This plate closes the underside of a small quadcopter's electronics cell and carries the battery; 300 are needed a year. From its centre, with x to the right and y forward, frame strips cross 24.4 mm out on both axes. Each crossing sends down two tabs of 4.6 x 1.5 mm, at 39.8° to either side of the tangent. M2 screws from above arrive 18.0 mm out on the same axes and pull with about 26 N each, and a second pattern 21.2 mm out must be prepared for other boards. A 12 mm wide battery band passes at x = ±11 mm and pulls down with up to 13 N a side. A rubber pad up to 13.6 mm wide grips two edges at y = ±9.7 mm. The craft flies outdoors, and every gram counts.

Low mass and a few hundred pieces point to sheet, so I laser-cut the plate from 1.0 mm aluminium 7075-T6 and anodise it. The outline is a diamond with an 8.2 mm wide lobe over each crossing, 56.8 mm from tip to tip. Each pair of tabs gets an X of 1.7 mm wide slots, with 0.3 mm lead-ins on the upper face where the tabs enter.

The screw holes are reamed to 3.0 mm for press nuts. Their flanges lie below, so the screws pull them against the plate. The spare holes stay 1.6 mm pilots, which leaves 0.9 mm of web to the nut holes; 2.2 mm clearance holes would leave under 0.6 mm.

The band passes through slots of 13.8 x 2.0 mm. Three 3 mm bridges back the pad, and the outer two end at y = ±9.7 mm for its grip. Windows take out the rest and leave a 2.1 mm rim. Their inside corners have a 0.8 mm radius, so that no notch starts a crack.

The part in build123d (millimetres):

```python
"""Bottom plate."""

from math import asin, degrees, radians, sqrt
from build123d import *

STRIP_T = 1.5
PLATE = 1.0
ARMS = {"front right": 45, "front left": 135, "rear left": 225, "rear right": 315}
STACK = 25.5  # standard 25.5 x 25.5 M2 flight stack
STACK_R = STACK / sqrt(2)
M2_CORE = 1.6
LEAD_IN = 0.3  # on the upper face of each crossing's slots
CROSS = 17.25  # the strips cross at (CROSS, CROSS) in their own axes
BOW_R, BOW_ANGLE = 190.0, 16.5  # an arc to each side, then straight
BOW_CENTRE = CROSS - sqrt(BOW_R**2 - CROSS**2)
BOW_END = BOW_R * radians(BOW_ANGLE)
CROSS_S = BOW_R * asin(CROSS / BOW_R)
SLOT_PLAY = 0.2
SLOT_W, SLOT_L, SLOT_R = STRIP_T + SLOT_PLAY, 5.9, 0.55  # takes a tab; the round ends clear its corners
LOBE_W, LOBE_END, LOBE_R = 8.2, 28.4, 2.6
PLATE_SIDE = 37.2
BAY_W, BAY_DIAGONAL = 14.8, 23.3  # the windows end on the lines |x| + |y| = BAY_DIAGONAL
BOSS_W, BOSS_IN, BOSS_R = 7.4, 15.0, 2.0
BRIDGE_W, BRIDGE_END = 3.0, 9.7  # three bridges over the pad
STRAP_X, STRAP_SLOT, STRAP_RIM = 11.0, (2.0, 13.8), 2.5  # passes a 12 mm band
SPARE_R, SPARE_D = 30 / sqrt(2), M2_CORE  # pilot holes for a 30 x 30 stack
WINDOW_R = 0.8
NUT_HOLE = 3.0


def bow(s, inward=0.0):
    """The place on a strip's middle line at s, with x along the strip and y outward."""
    arc = max(-BOW_END, min(BOW_END, s))
    return Pos(0, BOW_CENTRE) * Rot(0, 0, -degrees(arc / BOW_R)) * Pos(s - arc, BOW_R - inward)


def round_corners(points, radii):
    """Fillets the corners of the sketch in hand that lie at the points."""
    for point, radius in zip(points, radii):
        fillet(vertices().sort_by_distance((*point, 0))[0], radius)


def plate_outline():
    """A diamond with a lobe over each crossing."""
    with BuildSketch() as outline:
        Rectangle(PLATE_SIDE, PLATE_SIDE, rotation=45)
        for angle in (0, 90):
            RectangleRounded(2 * LOBE_END, LOBE_W, LOBE_R, rotation=angle)
        fillet([v for v in vertices() if abs(abs(v.X) + abs(v.Y) - PLATE_SIDE / sqrt(2)) < 0.01], 2.0)
    return outline.sketch


def crossing_places():
    return [Rot(0, 0, angle) * bow(s) for angle in ARMS.values() for s in (-CROSS_S, CROSS_S)]


def crossing_slots():
    """An X at each crossing, for the tabs of two strips."""
    with BuildSketch() as slots:
        with Locations(*crossing_places()):
            RectangleRounded(SLOT_L, SLOT_W, SLOT_R)
    return slots.sketch


def crossing_lead_ins():
    """The chamfer round each X, for a face at z = 0 with the plate above it."""
    with BuildPart() as lead_ins:
        with BuildSketch():
            RectangleRounded(SLOT_L + 2 * LEAD_IN, SLOT_W + 2 * LEAD_IN, SLOT_R + LEAD_IN)
        extrude(amount=LEAD_IN, taper=45)
    return [place * lead_ins.part for place in crossing_places()]


def softened(sketch, radius):
    """The openings of the sketch with no notch to start a crack: every inside corner of the plate gets the radius."""
    with BuildSketch() as soft:
        add(sketch)
        sharp = []
        for face in sketch.faces():
            for corner in face.vertices():
                here = Vector(corner)
                inside = sum(face.is_inside(here + Vector(0.05, 0).rotate(Axis.Z, 7 + 15 * k)) for k in range(24))
                sharp += [here] if inside < 11 else []
        round_corners([(p.X, p.Y) for p in sharp], [radius] * len(sharp))
    return soft.sketch


def bottom_windows():
    with BuildSketch() as windows:
        Rectangle(BAY_DIAGONAL * sqrt(2), BAY_DIAGONAL * sqrt(2), rotation=45)
        with PolarLocations((BOSS_IN + LOBE_END) / 2, 2, start_angle=90):
            RectangleRounded(LOBE_END - BOSS_IN, BOSS_W, BOSS_R, mode=Mode.SUBTRACT)
        Rectangle(2 * LOBE_END, BRIDGE_W, mode=Mode.SUBTRACT)
        with GridLocations(0, 2 * BRIDGE_END - BRIDGE_W, 1, 2):
            Rectangle(BAY_W + 2, BRIDGE_W, mode=Mode.SUBTRACT)
        for side in (-1, 1):
            with Locations((side * (BAY_W + BRIDGE_W - 0.2) / 2, 0)):
                Rectangle(BRIDGE_W - 0.2, 2 * LOBE_END, mode=Mode.SUBTRACT)
            with Locations((side * STRAP_X, 0)):
                SlotOverall(STRAP_SLOT[1] + 2 * STRAP_RIM, STRAP_SLOT[0] + 2 * STRAP_RIM, rotation=90, mode=Mode.SUBTRACT)
            with Locations((side * (STRAP_X + LOBE_END) / 2, 0)):
                Rectangle(LOBE_END - STRAP_X, BOSS_W - 0.4, mode=Mode.SUBTRACT)
    return softened(windows.sketch, WINDOW_R)


nut_hole = NUT_HOLE

outline, slots, windows, lead_ins = plate_outline(), crossing_slots(), bottom_windows(), crossing_lead_ins()
with BuildPart() as plate:
    with BuildSketch():
        add(outline)
        add([slots, windows], mode=Mode.SUBTRACT)
        with GridLocations(2 * STRAP_X, 0, 2, 1):
            SlotOverall(STRAP_SLOT[1], STRAP_SLOT[0], rotation=90, mode=Mode.SUBTRACT)
    extrude(amount=PLATE)
    with Locations(Pos(0, 0, PLATE) * Rot(180, 0, 0)):
        add(lead_ins, mode=Mode.SUBTRACT)
    with PolarLocations(STACK_R, 4):
        Hole(nut_hole / 2)
    with PolarLocations(SPARE_R, 4):
        Hole(SPARE_D / 2)

result = plate.part
```
